This lower half of a pool cleaner, 50,000 a year, holds the dirt in chlorinated water and sun, and hangs from four clips sharing 65 N; measure from its centre, travel along Y, heights above the floor. It meets a 328 mm cover at 66, with a slot 6.8 mm wide at its -Y edge for a key, 4 mm clip pins on the diagonals (radius 159.5, height 52), a screen rim 305 mm inside at 61.5, and wheel forks on X and Y at radius 130, with stems that taper from 10.5 mm at 57 to 10 mm at 81.5, thrust faces at 58 and 4 mm pegs 18.5 out, set straight (rear 12°) or, at both ends, free to swing. It takes 200 x 4 mm scrapers at Y ±66, 145 mm flaps hinged at Y ±84.5, height 42, steel bars 15 x 72 x 30 at X ±80, Y -13 (kept dry under welded lids), 32 mm drain screens at X ±80, Y 44, over 35 mm flaps on 3 mm stems, and a 119 mm sealed unit through its middle.

So many neighbours on one base call for one moulding, and ASA stands sun and chlorine. Floor and outer walls are 3.5 mm and the ducts' walls 3 mm, with the underside 14 mm above the pool floor. Where each scraper's channel passes the centre tube, only 1.7 mm is left between them, over the channel's 6 mm of height. The inlet ducts rise 24.5 mm above the inside floor, so settled dirt stays in when the pump stops. Each flap gets four plain posts at its duct, 6 mm high and 3 mm across at the foot, with 0.6° of draft. Moulded barbs of 3.4 mm would stand square over the solid posts, and the draw would shear them off. Instead, once the flap is on, a hot tool spreads the posts' last 1.8 mm into heads 4.5 mm across and about 0.7 mm thick.

A centre tube of 122 mm bore clears the sealed unit and keeps the dirt away from it. The fork stems turn in towers that give them 20 mm of guidance. Holes in the deck fix the pegs, and a curved groove at the front and rear lets a fork swing instead.

The steel bars lie in boxes with 0.4 mm of play at each side, on two ribs 0.8 mm high that lift them clear of the radii at the bottom. The boxes' upright corners have 1 mm radii, which leave a sharp bar only 0.15 mm, so the bars' upright edges are to be broken by 0.5 mm. The clip bays have 3 mm cheeks; their pin holes lie across the draw, so four pins slide in the mould.

CAD program (build123d, mm):

```python
"""Tray."""

import functools
from math import cos, degrees, radians, sin, tan
from build123d import *

DRAFT, FINE_DRAFT, SHUT_OFF = 1, 0.6, 3
WALL, STOUT_WALL = 3, 3.5
CORNER_R, STOUT_CORNER_R = WALL / 2, STOUT_WALL / 2  # inside, where a wall turns
ROOT_R, RIB_ROOT_R = 1, 0.8  # where a wall or a rib stands on another
RIM_R, RIM_Z, UNDER_DECK_Z = 165, 66, 58
DECK_Z = UNDER_DECK_Z + STOUT_WALL
BAND_Z = RIM_Z - 0.3  # just clear of the cover, so that the clips clamp the screen between the cover and the deck
FLOOR_Z = 14
BIN_Z = FLOOR_Z + STOUT_WALL
BILGE_R, BILGE_FROM, BOWL_DRAFT = 30, 123, 2.5
RAMP_FROM, RAMP_ANGLE = 102, 31
KNEE_R = 2  # inside, round a ramp
KEY_W, KEY_H = 6, 4.5
GUSSET_ANGLES = (16, 32)
WELL_R = 61  # the centre tube round the sealed cup
DUCT_Y, DUCT_L, DUCT_W, DUCT_Z = 77, 145, 18, 42
POST_XS = (-60, -25, 25, 60)
POST_Y = 89.5
POST_D = 3
STRIP_T = 4
SCRAPER_Y, SCRAPER_L, SCRAPER_T, CHANNEL_H, PRONG_X, SOCKET_Z = 66, 200, 4, 6, 86, 34
HUMP_Z, HUMP_R = FLOOR_Z + CHANNEL_H + WALL, 2.5
BALLAST, BALLAST_AT, BALLAST_PLAY = (15, 72, 30), (80, -13), 0.4  # forward of the middle, to balance the battery behind it
BALLAST_Z, BALLAST_RIB_PITCH = BIN_Z + RIB_ROOT_R, 50  # on two ribs, above the radii of its box
BOX_Z = BALLAST_Z + BALLAST[2] + 2
DRAIN_AT = (80, 44)
DRAIN_D = 28
DRAIN_SCREEN = (32, 1.5)
SCREEN_R, NOTCH_R, NOTCH_BLEND = 151, 31.5, 20
BACK_R, BACK_W = 140, 41
MESH_Z = 68
FRAME_T = 3
WELL_Z = MESH_Z - FRAME_T / 2
TOWER_R, TOWER_D, TOWER_BORE, TOWER_Z = 130, 17, 10.45, 78
PEG_R, PEG_D, STEER = 18.5, 4, 20
TOES = (0, 12)  # the front hole runs it straight across the pool, the rear one backs it off a wall on an arc of 0.6 m
BAY_W = 27
CHEEK_T = 3
PIN_R = 159.5
PIN_Z = 52
PIN_D = 4
PIN_PLAY = 0.25
HEEL = 5
CLIP_SWING, HEEL_ROOM = 160, 7.8


def drafted(sketch, z0, z1, angle=DRAFT):
    """The sketch laid at z0 and extruded to z1, its sides leaning in by the angle (out, if negative)."""
    way, solids = Vector(0, 0, z1 - z0), []
    for face in sketch.faces():
        prism = Solid.extrude(face.moved(Pos(0, 0, z0)), way)
        sides = [side for side in prism.faces() if abs(side.normal_at().Z) < 0.5]
        solids.append(prism.draft(sides, Plane((0, 0, z0), z_dir=way), angle) if angle else prism)
    return Compound(solids)


def turned(*points):
    """A profile of (r, z) revolved about Z; (r, z, radius) is reached on an arc."""
    with BuildPart() as solid:
        with BuildSketch(Plane.XZ):
            with BuildLine():
                for a, b in zip(points, points[1:] + points[:1]):
                    if len(b) == 3:
                        RadiusArc(a[:2], b[:2], -b[2])
                    else:
                        Line(a[:2], b)
            make_face()
        revolve(axis=Axis.Z)
    return solid.part


def post(d, z0, z1, angle=DRAFT):
    """A round post or core pin of diameter d at z0, narrowing toward z1."""
    return turned((0, z0), (d / 2, z0), (d / 2 - abs(z1 - z0) * tan(radians(angle)), z1), (0, z1))


def blunt(sketch, tip, base, radius, angle=FINE_DRAFT):
    """A hump, or the core of a pocket: the sketch at the height tip, where its edge is rounded, widening toward its base."""
    with BuildPart() as solid:
        add(drafted(sketch, tip, base, -angle))
        fillet(level(solid, tip), radius)
    return solid.part


def footed_post(d, top, floor, radius, angle=DRAFT):
    """A round post of diameter d at its top, which widens down to the floor and meets it in a radius."""
    with BuildPart() as solid:
        add(post(d, top, floor, -angle))
        add(post(d + 2 * ((top - floor) * tan(radians(angle)) + radius + 0.1), floor, floor - 0.5, 0))
        fillet(level(solid, floor).sort_by(SortBy.RADIUS)[0], radius)
    return solid.part


def oblong(x0, x1, width, corner=0, y=0):
    """A rectangle from x0 to x1, centred on y."""
    with BuildSketch() as sketch:
        with Locations(((x0 + x1) / 2, y)):
            if corner >= width / 2:
                SlotOverall(x1 - x0, width)
            elif corner:
                RectangleRounded(x1 - x0, width, corner)
            else:
                Rectangle(x1 - x0, width)
    return sketch.sketch


def slab(length, width, corner=0):
    return oblong(-length / 2, length / 2, width, corner)


def side_prism(points, width):
    """A polygon of (y, z), extruded along X about the middle."""
    with BuildPart() as solid:
        with BuildSketch(Plane.YZ):
            Polygon(*points, align=None)
        extrude(amount=width / 2, both=True)
    return solid.part


def gusset(points, thickness):
    """A rib with a side view of (y, z), hanging from above: it has its thickness at the lowest point."""
    ys, zs = zip(*points)
    with BuildPart() as rib:
        add(drafted(oblong(-thickness / 2, thickness / 2, max(ys) - min(ys) + 2, 0, (max(ys) + min(ys)) / 2), min(zs), max(zs), -FINE_DRAFT))
        add(side_prism(points, 3 * thickness), mode=Mode.INTERSECT)
    return rib.part


def around(count, start=0, radius=0):
    return PolarLocations(radius, count, start_angle=start)


def level(shape, z):
    """A shape's edges that lie at the height z."""
    return shape.edges().filter_by(lambda edge: all(abs((edge @ t).Z - z) < 0.001 for t in (0, 0.5, 1)))


@functools.cache
def outline(grow=0, ease=0):
    """The screen's outline: a circle, notched for four wheel towers and four clips. ease: added to the radii at the mouths of the clips' notches; 1.5 times as much comes off those at their backs."""
    with BuildSketch() as sketch:
        Circle(SCREEN_R + grow)
        with around(4, 0, TOWER_R):
            Circle(NOTCH_R - grow, mode=Mode.SUBTRACT)
        fillet([v for v in sketch.vertices() if min(abs(v.X), abs(v.Y)) > 1], NOTCH_BLEND + grow)
        with around(4, 45):
            add(oblong(BACK_R + grow, RIM_R, BACK_W - 2 * grow, 4 - grow - 1.5 * ease), mode=Mode.SUBTRACT)
        fillet([v for v in sketch.vertices() if abs(abs(v.X) - abs(v.Y)) < BACK_W and Vector(v).length > SCREEN_R + grow - 0.01], 4.5 + grow + ease)
    return sketch.sketch


def hull(inset):
    """The tray's bottom, with a round bilge and a ramp at each end."""
    floor, knee = FLOOR_Z + inset, RAMP_FROM - inset * tan(radians(RAMP_ANGLE / 2))
    nose = floor + (RIM_R - knee) * tan(radians(RAMP_ANGLE))
    side, bilge = BILGE_FROM + BILGE_R - inset, BILGE_R - inset
    with BuildPart() as solid:
        add(turned((0, floor), (BILGE_FROM, floor), (side, floor + bilge, bilge), (side + 1, RIM_Z), (0, RIM_Z)))
        for way in (1, -1):
            add(side_prism([(way * knee, floor), (way * knee, 0), (way * RIM_R, 0), (way * RIM_R, nose)], 2 * RIM_R), mode=Mode.SUBTRACT)
    return solid.part


def bowl(top):
    with BuildPart() as solid:
        add(drafted(outline(1.5), top, FLOOR_Z, BOWL_DRAFT))
        add(hull(0), mode=Mode.INTERSECT)
    return solid.part


def bin_room(top):
    """The bowl's inside, rounded where its wall meets its bottom."""
    with BuildPart() as room:
        add(hull(STOUT_WALL))
        ramps = room.faces().filter_by(GeomType.PLANE).filter_by(Plane.XY, reverse=True)
        fillet(ramps.edges(), KNEE_R)
        add(drafted(outline(1.5 - STOUT_WALL, 1), top, BIN_Z - 1, BOWL_DRAFT), mode=Mode.INTERSECT)
        fillet(room.edges(Select.NEW).filter_by_position(Axis.Z, FLOOR_Z, UNDER_DECK_Z), STOUT_CORNER_R)
    return room.part


def duct_outline():
    """An inlet duct, with a rib for each of its flap's posts."""
    with BuildSketch() as sketch:
        add(oblong(-DUCT_L / 2, DUCT_L / 2, DUCT_W, 5, DUCT_Y))
        with Locations([Pos(x, POST_Y) * Rot(0, 0, 90) for x in POST_XS]):
            add(oblong(-5, POST_D / 2 + 0.3, POST_D + 0.2, 1))
        fillet(sketch.vertices().filter_by(lambda v: abs(v.Y - DUCT_Y - DUCT_W / 2) < 0.01 and abs(v.X) < max(POST_XS) + POST_D), CORNER_R)
    return sketch.sketch


def steering_groove(width):
    """The groove about the stem, in which the fork's peg swings."""
    half = STEER - degrees(0.3 / PEG_R)
    with BuildSketch() as sketch:
        with BuildLine(mode=Mode.PRIVATE) as path:
            CenterArc((0, 0), PEG_R, -half, 2 * half)
        SlotArc(path.line.edge(), width)
    return sketch.sketch


FRONT, REAR = Pos(0, -TOWER_R), Pos(0, TOWER_R) * Rot(0, 0, 180)
LEFT, RIGHT = Pos(-TOWER_R, 0), Pos(TOWER_R, 0) * Rot(0, 0, 180)
CASTORS = [*[tower * Rot(0, 0, 180 + toe) for tower, toe in zip((FRONT, REAR), TOES)], LEFT, RIGHT]
PEG_HOLES = [castor * Pos(PEG_R, 0) for castor in CASTORS]
ENDS = [Rot(0, 0, 180), Rot(0, 0, 0)]
SOCKETS = [(x, y) for x in (-PRONG_X, PRONG_X) for y in (-SCRAPER_Y, SCRAPER_Y)]
BOXES = [(way * BALLAST_AT[0], BALLAST_AT[1]) for way in (1, -1)]
DRAINS = [(way * DRAIN_AT[0], DRAIN_AT[1]) for way in (1, -1)]
DRAIN_SEAT_Z = BIN_Z - DRAIN_SCREEN[1]


def clip_pin_hole():
    return Pos(PIN_R, 0, PIN_Z) * Rot(90, 0, 0) * post(PIN_D + PIN_PLAY, -BAY_W / 2 - CHEEK_T - 1, BAY_W / 2 + CHEEK_T + 1, 0)


def heel_room():
    """Where a clip's heel swings. Its sloping roof stops the clip hanging under the rim, where a hand has little lever on it."""
    swing = radians(CLIP_SWING)
    roof = [(PIN_R - back, PIN_Z + (back * sin(swing) - HEEL - 0.05) / cos(swing)) for back in (HEEL_ROOM + 1, 0)]
    with BuildPart() as room:
        add(drafted(oblong(PIN_R - HEEL_ROOM, PIN_R, BAY_W + 0.2), PIN_Z - HEEL, RIM_Z, FINE_DRAFT))
        add(Rot(0, 0, -90) * side_prism([(roof[0][0], 0), (roof[1][0], 0), roof[1], roof[0]], 2 * BAY_W), mode=Mode.INTERSECT)
    return room.part


def clip_cheeks():
    """The block in which a clip's bay is cut, rounded under the rim."""
    plan = oblong(PIN_R - HEEL_ROOM - 1.8, RIM_R - 1.3, BAY_W + 2 * CHEEK_T)
    with BuildPart() as cheeks:
        add(drafted(plan, DECK_Z, PIN_Z - HEEL, FINE_DRAFT))
        fillet(cheeks.edges().group_by(Axis.Z)[0].sort_by(Axis.X)[-1], 3.5)
        add(drafted(plan, DECK_Z, BAND_Z))
    return cheeks.part


def box_outline(grow):
    """A ballast box's inside, grown."""
    return slab(BALLAST[0] + 2 * (BALLAST_PLAY + grow), BALLAST[1] + 2 * (BALLAST_PLAY + grow), max(grow, 0) + 1)


def ballast_room():
    with BuildPart() as room:
        add(blunt(box_outline(0), BIN_Z, BOX_Z, RIB_ROOT_R))
        with GridLocations(0, BALLAST_RIB_PITCH, 1, 2):
            add(drafted(slab(2 * BALLAST[0], 2), BIN_Z, BALLAST_Z), mode=Mode.SUBTRACT)
    return room.part


def drain_windows():
    with BuildSketch() as windows:
        Circle(DRAIN_D / 2)
        Circle(4, mode=Mode.SUBTRACT)
        with around(6):
            add(oblong(0, DRAIN_D, 2), mode=Mode.SUBTRACT)
        Circle(POST_D / 2)
    return windows.sketch


inside = BIN_Z - 1
with BuildPart() as tray:
    # Deck, rim band, bowl and the lip that locates the screen
    add(turned((0, UNDER_DECK_Z), (RIM_R - 0.2, UNDER_DECK_Z), (RIM_R, BAND_Z), (RIM_R - 2.8, BAND_Z), (RIM_R - 3, DECK_Z), (0, DECK_Z)))
    fillet(level(tray, DECK_Z), CORNER_R)
    add(bowl(DECK_Z - 1))
    fillet(tray.edges(Select.NEW), ROOT_R)
    with Locations([Rot(0, 0, 90 * k + way * angle) for k in range(4) for way in (1, -1) for angle in GUSSET_ANGLES]):
        add(gusset([(BACK_R, 47), (SCREEN_R - 3, 47), (RIM_R - 3, UNDER_DECK_Z + 0.5), (BACK_R, UNDER_DECK_Z + 0.5)], 1.8))
    add(drafted(outline(1.2), DECK_Z - 1, DECK_Z + 3, 0))
    fillet(tray.edges(Select.NEW), RIB_ROOT_R)
    add(bin_room(DECK_Z + 3), mode=Mode.SUBTRACT)
    with around(1, -90):
        add(drafted(oblong(RIM_R - 2.7, RIM_R - 0.1, KEY_W, 0.8), BAND_Z, RIM_Z + KEY_H, 5))
    # Clip bays
    with around(4, 45):
        add(clip_cheeks())
        add(drafted(oblong(PIN_R - HEEL, RIM_R + 5, BAY_W + 0.2), PIN_Z - HEEL, RIM_Z, FINE_DRAFT), mode=Mode.SUBTRACT)
        add(heel_room(), mode=Mode.SUBTRACT)
        add(clip_pin_hole(), mode=Mode.SUBTRACT)
    # Wheel towers: a groove for a swinging peg, and a hole for a fixed one
    with Locations(FRONT, REAR, LEFT, RIGHT):
        add(turned((0, DECK_Z), (TOWER_D / 2 + 1.5, DECK_Z), (TOWER_D / 2, DECK_Z + 1.5, -1.6), (TOWER_D / 2 - 0.3, TOWER_Z), (0, TOWER_Z)))
        add(post(TOWER_BORE, TOWER_Z, UNDER_DECK_Z, -FINE_DRAFT), mode=Mode.SUBTRACT)
    with Locations(FRONT, REAR):
        add(drafted(steering_groove(PEG_D + 4), DECK_Z, DECK_Z + 1.5, 0))
        add(drafted(steering_groove(PEG_D + 0.6), UNDER_DECK_Z, DECK_Z + 1.5, -FINE_DRAFT), mode=Mode.SUBTRACT)
    with Locations(PEG_HOLES):
        add(post(PEG_D + 0.2, UNDER_DECK_Z, DECK_Z, 0), mode=Mode.SUBTRACT)
    # Humps over the scrapers' channels
    with Locations((0, SCRAPER_Y), (0, -SCRAPER_Y)):
        add(blunt(slab(SCRAPER_L + 2 * WALL + 1, SCRAPER_T + 2 * WALL, 3), HUMP_Z, inside, HUMP_R, DRAFT))
    fillet(tray.edges(Select.NEW), CORNER_R)
    # Inlet ducts, with plain posts for their flaps; a hot tool heads the posts once the flap is on
    with around(2):
        add(drafted(duct_outline(), DUCT_Z, inside, -FINE_DRAFT))
    fillet(tray.edges(Select.NEW), ROOT_R)
    with Locations([end * Pos(x, POST_Y) for end in ENDS for x in POST_XS]):
        add(post(POST_D, DUCT_Z, DUCT_Z + STRIP_T + 2, FINE_DRAFT))  # drawn as moulded, before it is headed
    with Locations((0, DUCT_Y), (0, -DUCT_Y)):
        add(drafted(slab(DUCT_L - 2 * WALL, DUCT_W - 2 * WALL, 2.5), DUCT_Z, FLOOR_Z, -FINE_DRAFT), mode=Mode.SUBTRACT)
    # Centre tube, open below to reach the sealed unit's switch and charging socket; two notches let its air out
    add(footed_post(2 * (WELL_R + STOUT_WALL), WELL_Z, BIN_Z, CORNER_R))
    add(post(2 * WELL_R, WELL_Z, FLOOR_Z, -DRAFT), mode=Mode.SUBTRACT)
    add(drafted(slab(2 * (WELL_R + STOUT_WALL + 1), 2), WELL_Z - 1.5, WELL_Z, -SHUT_OFF), mode=Mode.SUBTRACT)
    # Channels for the scrapers' bars and sockets for their prongs
    with Locations(SOCKETS):
        add(drafted(slab(8.4, 8.6, 2), SOCKET_Z, FLOOR_Z + CHANNEL_H + 1, -DRAFT))
    with Locations((0, SCRAPER_Y), (0, -SCRAPER_Y)):
        add(blunt(slab(SCRAPER_L + 1, SCRAPER_T + 0.5, 1), FLOOR_Z + CHANNEL_H, FLOOR_Z, RIB_ROOT_R, DRAFT), mode=Mode.SUBTRACT)
    with Locations(SOCKETS):
        add(drafted(slab(4, SCRAPER_T + 0.15), SOCKET_Z, FLOOR_Z + CHANNEL_H - 1, -FINE_DRAFT), mode=Mode.SUBTRACT)
    # Boxes that keep the ballast dry
    with Locations(BOXES):
        add(drafted(box_outline(STOUT_WALL), BOX_Z, inside, -FINE_DRAFT))
    fillet(tray.edges(Select.NEW), ROOT_R)
    with Locations(BOXES):
        add(ballast_room(), mode=Mode.SUBTRACT)
    # Drains: a seat for the screen, six windows, and a hole for the flap's stem
    with Locations(DRAINS):
        add(post(DRAIN_SCREEN[0] + 0.4, DRAIN_SEAT_Z, BIN_Z + CORNER_R, 0), mode=Mode.SUBTRACT)
        add(drafted(drain_windows(), DRAIN_SEAT_Z, FLOOR_Z, -DRAFT), mode=Mode.SUBTRACT)

result = tray.part
```
